- Carries the power pack of a portable hydraulic station between the two hoops of its tube cage.
- Datum: the floor, midway between the hoops; y runs from hoop to hoop, and x = 0 is the line of the pack's screws.
- Hoops: 22 mm mild steel tubes along x, their axes at y = ±150 mm and 11 mm above the floor.
- Pack: a foot of 30 x 110 mm, its underside 20 mm above the floor. Two M10 screws with 20 mm washers enter from below at y = -69 and +13 mm.
- A closing plate, 39 x 3 mm, lies between the hoops with its middle at x = +5 mm and its underside 4 mm above the floor. It is there to help against twist. Two 22 mm holes in it, in line with the pack's screws, let the screws and their washers through.
- Load: a pack of about 20 kg. Its 8.6 kg motor overhangs by about 120 mm along x, a twist of 10 N m.
- Nothing may reach below the floor line.
- Used outdoors in rain; 1,200 a year.

The part bridges 300 mm between two tubes, carries 20 kg and resists a 10 N m twist, all within 20 mm of height.

It is a U of 3 mm S235, 45 mm wide and 18 mm high, laser cut, folded with the legs down and welded to the hoops. The legs end 2 mm above the floor. They stiffen the back and give the closing plate two edges to be welded to. Channel and plate then form a closed box, which resists twist far better than an open U.

With the whole 196 N in mid-span, the channel alone bends at 33 MPa (14.7 N m over 445 mm³ at a screw hole).

The legs are coped to the round tubes. The back is cut square at y = ±139.4 mm, which leaves a groove for the weld. Copes and both 11 mm holes are cut in the flat, so nothing is machined after folding. The 20 mm washers lie flat, 1.5 mm clear of the nearer bend. Powder coating follows welding, against rain.

CAD program (FreeCAD, mm):

```python
"""Pack channel. Its legs are coped to the hoops.

The origin is the middle of the back's top face: 20 mm above the floor, and at x = +5 mm from the line of the pack's screws.
"""

import math
import FreeCAD as App
import Part
from FreeCAD import Vector

X, Y, Z = Vector(1, 0, 0), Vector(0, 1, 0), Vector(0, 0, 1)
BOTH = (-1, 1)
M10_HOLE = 11
TUBE = 22
HOOP_Y = 150
CHANNEL_W, CHANNEL_H, CHANNEL_T, CHANNEL_X, CHANNEL_TOP = 45, 18, 3, 43, 20
PACK_X = 38
PACK_Y = -28
FOOT_BOLT = 41


def rounded_bar(width, height, r, length):
    """A bar along Y, standing on the level of the leg ends, its long top edges rounded."""
    bar = Part.makeBox(width, length, height, Vector(-width / 2, -length / 2, -CHANNEL_H))
    top = height - CHANNEL_H
    edges = [e for e in bar.Edges
             if abs(e.CenterOfMass.z - top) < 1e-6 and abs(e.CenterOfMass.y) < 1e-6]
    return bar.makeFillet(r, edges)


def u_channel(width, height, t, r, length):
    """A folded U of outside width and height, its back on the XY plane."""
    outside = rounded_bar(width, height, r + t, length)
    inside = rounded_bar(width - 2 * t, height - t, r, length)
    return outside.cut(inside)


axis, bend = TUBE / 2 - CHANNEL_TOP, -2 * CHANNEL_T
end = HOOP_Y - math.sqrt((TUBE / 2) ** 2 - (bend - axis) ** 2)

part = u_channel(CHANNEL_W, CHANNEL_H, CHANNEL_T, CHANNEL_T, 2 * (end + 2))
for s in BOTH:
    part = part.cut(Part.makeBox(2 * CHANNEL_W, HOOP_Y - end, -bend,
                                 Vector(-CHANNEL_W, min(s * end, s * HOOP_Y), bend)))
    part = part.cut(Part.makeCylinder(TUBE / 2, 2 * CHANNEL_W,
                                      Vector(-CHANNEL_W, s * HOOP_Y, axis), X))
    part = part.cut(Part.makeCylinder(M10_HOLE / 2, CHANNEL_T,
                                      Vector(PACK_X - CHANNEL_X, PACK_Y + s * FOOT_BOLT, -CHANNEL_T), Z))

result = part.removeSplitter()
Part.show(result)
```
